Small hand-turned air valve: a plastic plug with a cross hole turns in a plastic barrel. A separate seal is needed between them, which also keeps the plug where the user leaves it.

Heights are from the axis of the cross hole:
- The plug's waist is 4.4 mm across with two flats 3.6 mm apart, from +2.9 to -4.7 mm. Above it is a journal of 6.1 mm, below it a collar of 6 mm. The hole is 2.2 mm.
- The barrel's bore tapers from 6.4 mm at the top to 6.2 mm at -3.1 mm, then steps out to 7.6 mm. Its two ports are 2.2 mm.
- Plug and seal go in together from above and must not come out again.
- Open at 0 degrees; shut before 75.
- -50 to 105 kPa, greased, turned by weak fingers.
- 100,000 a year.

A rubber sleeve squeezed in the bore over its whole face would be stiff to turn, so only narrow lips touch it. The sleeve is nitrile of 60 Shore A, 5.4 mm across. Two rings and four ribs stand out to 6.65 mm. The bore is 0.3 mm under the plug's waist, so it stretches on tight, and its flats stop it from slipping round. Fitted, the lips are squeezed by about 0.3 mm, near a quarter of their section.

The ribs stand 38 degrees either side of each port. They fence a cell round it, with a blind cell between. Before 75 degrees the barrel's ports face the blind cells and are shut.

The sleeve fills the waist from end to end, so the journal pushes it home. A bead of 6.9 mm at its foot then springs out 0.5 mm below the barrel's edge and holds the plug in. It is compression-moulded and parted on that bead, so no flash crosses a lip. Side pins form the 2.4 mm ports.

CAD program (FreeCAD, mm):

```python
"""Valve seal. A sleeve of 60 Shore A, stretched dry onto the plug's waist and greased outside. Only its lips touch the bore, squeezed by nearly a quarter: two rings and four ribs,
which fence a cell round each port and two blind cells between them. It fills four fifths of its gland and keeps the setting with 0.02 to 0.05 N m.
The journal pushes it home, until its bead is 0.5 past the barrel's ledge. The plug's collar then backs the bead, and leaves it a gap of only 0.1 to escape by."""

import math

import FreeCAD as App
import Part
from FreeCAD import Vector

WAIST_D = 4.4
WAIST_FLATS = 3.6
WAIST_TOP = 2.9
WAIST_END = -4.7
COLLAR_D = 6
SEAL_D, SEAL_STRETCH, SEAL_PORT, BEAD_D, BEAD_Z = 5.4, 0.3, 2.4, 6.9, -3.6
LIP_D, LIP_W, LIP_Z, LIP_ANGLE = 6.65, 0.8, 2.1, 38


def waist(z, stretch=0.0):
    """The plug's section under its seal or, less the stretch, the seal's bore; the flats key the seal to the plug."""
    r = (WAIST_D - stretch) / 2
    x = (WAIST_FLATS - stretch) / 2
    y = math.sqrt(r**2 - x**2)
    return Part.Face(Part.Wire([
        Part.makeLine(Vector(x, -y, z), Vector(x, y, z)),
        Part.Arc(Vector(x, y, z), Vector(0, r, z), Vector(-x, y, z)).toShape(),
        Part.makeLine(Vector(-x, y, z), Vector(-x, -y, z)),
        Part.Arc(Vector(-x, -y, z), Vector(0, -r, z), Vector(x, -y, z)).toShape(),
    ]))


bore, sleeve = waist(WAIST_END, SEAL_STRETCH), SEAL_D / 2
lip_r = LIP_W / 2
lip_x = LIP_D / 2 - lip_r  # centre of the lips' round edge

# Sleeve, bead and the two rings
edges = []
points = [Vector(0, 0, WAIST_END), Vector(COLLAR_D / 2, 0, WAIST_END), Vector(BEAD_D / 2, 0, BEAD_Z - 0.3), Vector(BEAD_D / 2, 0, BEAD_Z), Vector(sleeve, 0, BEAD_Z)]
for z in (-LIP_Z, LIP_Z):
    low, high = Vector(lip_x, 0, z - lip_r), Vector(lip_x, 0, z + lip_r)
    edges += Part.makePolygon(points + [Vector(sleeve, 0, z - lip_r), low]).Edges
    edges.append(Part.Arc(low, Vector(LIP_D / 2, 0, z), high).toShape())
    points = [high, Vector(sleeve, 0, z + lip_r)]
edges += Part.makePolygon(points + [Vector(sleeve, 0, WAIST_TOP), Vector(0, 0, WAIST_TOP), Vector(0, 0, WAIST_END)]).Edges
body = Part.Face(Part.Wire(edges)).revolve(Vector(0, 0, 0), Vector(0, 0, 1), 360)

# Four ribs, rooted in the sleeve
root, tip = sleeve - lip_r, lip_x - 0.01
start, end = Vector(tip, -lip_r, -LIP_Z), Vector(tip, lip_r, -LIP_Z)
outline = Part.makePolygon([end, Vector(root, lip_r, -LIP_Z), Vector(root, -lip_r, -LIP_Z), start]).Edges
outline.append(Part.Arc(start, Vector(tip + lip_r, 0, -LIP_Z), end).toShape())
rib = Part.Face(Part.Wire(outline)).extrude(Vector(0, 0, 2 * LIP_Z))
ribs = []
for turn in (-LIP_ANGLE, LIP_ANGLE):
    for angle in (turn, turn + 180):
        ribs.append(rib.rotated(Vector(0, 0, 0), Vector(0, 0, 1), angle))
body = body.multiFuse(ribs).removeSplitter()

body = body.cut(bore.extrude(Vector(0, 0, WAIST_TOP - WAIST_END)))
body = body.cut(Part.makeCylinder(SEAL_PORT / 2, BEAD_D, Vector(-BEAD_D / 2, 0, 0), Vector(1, 0, 0)))

result = body.removeSplitter()
Part.show(result)
```
